This piece turns a motor's rotation into the small circular motion of a mixer's tray.

Heights count from the motor's mounting face.

- Motor shaft: 8 mm diameter, ending at 24 mm, with a flat 3.5 mm from its axis from 10.5 mm up. The motor's boss is 3 mm high.
- Tray bearing: 6002, 15 x 32 x 9 mm, lower face at 17 mm. Its inner ring is 20.4 mm across, and only that ring may be touched.
- Bearing axis 1.8 mm off the shaft's axis.
- The tray's underside is at 27.5 mm and must not be touched.
- Loads: 380 N sideways, turning with the shaft; 0.19 N m; up to 200 N downward.
- Up to 2,400 rpm. The height must set itself at assembly, and the piece must come off for a motor change.
- 1,000 a year.

Height and downward load are solved together: the bore is blind, and its floor rests on the shaft's end. It is 13.5 mm deep, which puts the shoulder at 17 mm, where the bearing sits. The screw carries none of the 200 N.

The journal is 15.005 mm, a light press in the inner ring. The 20 mm shoulder stays inside the ring's 20.4 mm. The journal ends at 26 mm, 1.5 mm below the tray.

With the 8 mm bore 1.8 mm off centre, the journal's thinnest wall is 7.5 - 1.8 - 4 = 1.7 mm, backed by the shaft inside. On the opposite side the shoulder is 7.8 mm thick, enough for an M4 set screw on the shaft's flat.

It is turned from free-cutting steel, the bore reamed in offset jaws and the journal ground. The last 0.5 mm of the bore stays at the 7.8 mm drill size, where the shaft's chamfer fits. That drill must be flat-bottomed: the floor is only 2 mm thick, and an ordinary 118° point, 2.3 mm long, would break through it.

The model, in FreeCAD:

```python
"""Eccentric. Built about its journal, with z = 0 at its lower face, 10.5 mm above the motor's mounting face; the blind bore lies THROW toward -x, and its floor sits on the end of the motor shaft."""

import FreeCAD as App
import Part
from FreeCAD import Vector

FOOT_H = 10
BASE_T = 12
BASE_TOP = FOOT_H + BASE_T
HEIGHT = 88
SHEET = 1.5
DECK = BASE_TOP + HEIGHT
THROW = 1.8  # half the orbit
SHAFT_D = 8
SHAFT_L = 24
MOTOR_Z = DECK - SHEET
BEARING_D = 15
BEARING_W = 9
JOURNAL_D = BEARING_D + 0.005
ECCENTRIC_D, ECCENTRIC_H, ECCENTRIC_SCREW_Z = 20, 6.5, 3.5
SHAFT_PILOT_D, REAM_SHORT = SHAFT_D - 0.2, 0.5  # the floor of the eccentric's bore stays as drilled
HOLDER_H = 10.5
TRAY_Z = DECK + 26
BEARING_Z = TRAY_Z - HOLDER_H
ECCENTRIC_Z = BEARING_Z - ECCENTRIC_H
SHAFT_SEAT = MOTOR_Z + SHAFT_L - ECCENTRIC_Z  # depth of the eccentric's blind bore

eccentric = Part.makeCylinder(ECCENTRIC_D / 2, ECCENTRIC_H)
journal = Part.makeCylinder(JOURNAL_D / 2, ECCENTRIC_H + BEARING_W)
top_edges = [e for e in journal.Edges if e.CenterOfMass.z > ECCENTRIC_H + BEARING_W - 0.01]
journal = journal.makeChamfer(0.5, top_edges)
eccentric = eccentric.fuse(journal).removeSplitter()

bore = Vector(-THROW, 0, 0)
eccentric = eccentric.cut(Part.makeCylinder(SHAFT_PILOT_D / 2, SHAFT_SEAT, bore))
eccentric = eccentric.cut(Part.makeCylinder(SHAFT_D / 2, SHAFT_SEAT - REAM_SHORT, bore))
screw = Part.makeCylinder(2, ECCENTRIC_D, Vector(0, 0, ECCENTRIC_SCREW_Z), Vector(1, 0, 0))
eccentric = eccentric.cut(screw).removeSplitter()

result = eccentric
Part.show(result)
```
